In a cart's drive unit the wheel box steers on a crossed roller ring, and this part holds the ring's outer race to the mount above, a 5 mm floor with a 64.5 mm hole and eight M4 threads on an 83 mm circle. The race is 95 mm outside, 74 mm inside and 15 mm high, with 4.5 mm holes on the same circle; the inner race, up to 59 mm across, and a 34 mm cable spindle must turn freely. The part also has to stop the box from rocking beyond 3 degrees: measured down from the floor's underside, the box top is at 22 mm and its rocking axis at 42.5 mm, and blocks on the box pass at a radius of 57 mm. A fixed buffer under the mount, which those blocks strike at the ends of the steering, comes in to a radius of 54 mm. Make 400 a year for 80 N m of tilt, and for 4,000 N from the box top when one wheel alone is loaded.

Everything here is round and shares one axis, so the part is turned from S235. A 64 mm neck centres it in the floor's hole, and its 38 mm bore leaves 2 mm round the spindle. The ring sits in a 95 mm cup under a 3 mm floor, which is relieved by 1 mm inside 74 mm so that the inner race and seals don't rub.

The cup's wall runs on down as a skirt and becomes the rocking stop. At 3 degrees the box top rises about 2.8 mm at the skirt's edge, so the skirt ends 19.2 mm below the mount. The 4,000 N pushes straight up its 5.5 mm wall. At 106 mm outside it clears the passing blocks by 4 mm with the box level, and the fixed buffer by 1 mm, so the wall can't grow outward there.

Eight plain 4.5 mm holes let the ring's own screws run through into the mount, so one set holds both parts. The tilt adds 4 × 80,000 / (8 × 83) = 480 N to the most loaded screw. Skirt and seat are cut in one chucking to keep them concentric.

The part in CadQuery (millimetres):

```python
"""Swivel housing."""

from math import cos, radians, sin
import cadquery as cq

CLEAR = {4: 4.5, 5: 5.5, 6: 6.6, 8: 9}  # clearance hole by screw size
LEAD = 0.5  # lead-in chamfer
CHANNEL_T = 5
LOWER_Z = 136
BOX_TOP = 114
SHEET = 3
DOUBLER_T = 5
DOUBLER_Z = BOX_TOP - SHEET - DOUBLER_T
RING_D = 95
OUTER_RING_BORE = 74
OUTER_SCREWS = [(83 / 2 * cos(radians(a)), 83 / 2 * sin(radians(a))) for a in range(0, 360, 45)]
SWIVEL_D, HOUSING_FLOOR, HOUSING_RELIEF, NECK_D, NECK_BORE = 106, 3, 1, 64, 38
ROLL = 3
BAR_H = 25
ROLL_Z = DOUBLER_Z - BAR_H / 2
SKIRT_Z = ROLL_Z + (BOX_TOP - ROLL_Z + (SWIVEL_D / 2 - LEAD) * sin(radians(ROLL))) / cos(radians(ROLL))  # the box top meets the skirt at ROLL


def half_section(*points):
    """A round piece's half section in the XZ plane, from (diameter, z) points."""
    return cq.Workplane("XZ").polyline([(d / 2, z) for d, z in points]).close()


# Origin on the face under the mount's floor, z up; it seats the outer ring, and its skirt ends the box's roll
skirt, seat, relief = SKIRT_Z - LOWER_Z, -HOUSING_FLOOR, HOUSING_RELIEF - HOUSING_FLOOR
housing = (
    half_section((RING_D, skirt), (SWIVEL_D, skirt), (SWIVEL_D, 0), (NECK_D, 0), (NECK_D, CHANNEL_T), (NECK_BORE, CHANNEL_T),
                 (NECK_BORE, relief), (OUTER_RING_BORE, relief), (OUTER_RING_BORE, seat), (RING_D, seat))
    .revolve(360, (0, 0, 0), (0, 1, 0))
    .faces("<Z or >Z").edges().chamfer(LEAD)
    .edges(cq.selectors.RadiusNthSelector(-1)).edges(">Z").chamfer(LEAD)
    .copyWorkplane(cq.Workplane("XY"))
    .pushPoints(OUTER_SCREWS)
    .hole(CLEAR[4])
)

result = housing
```
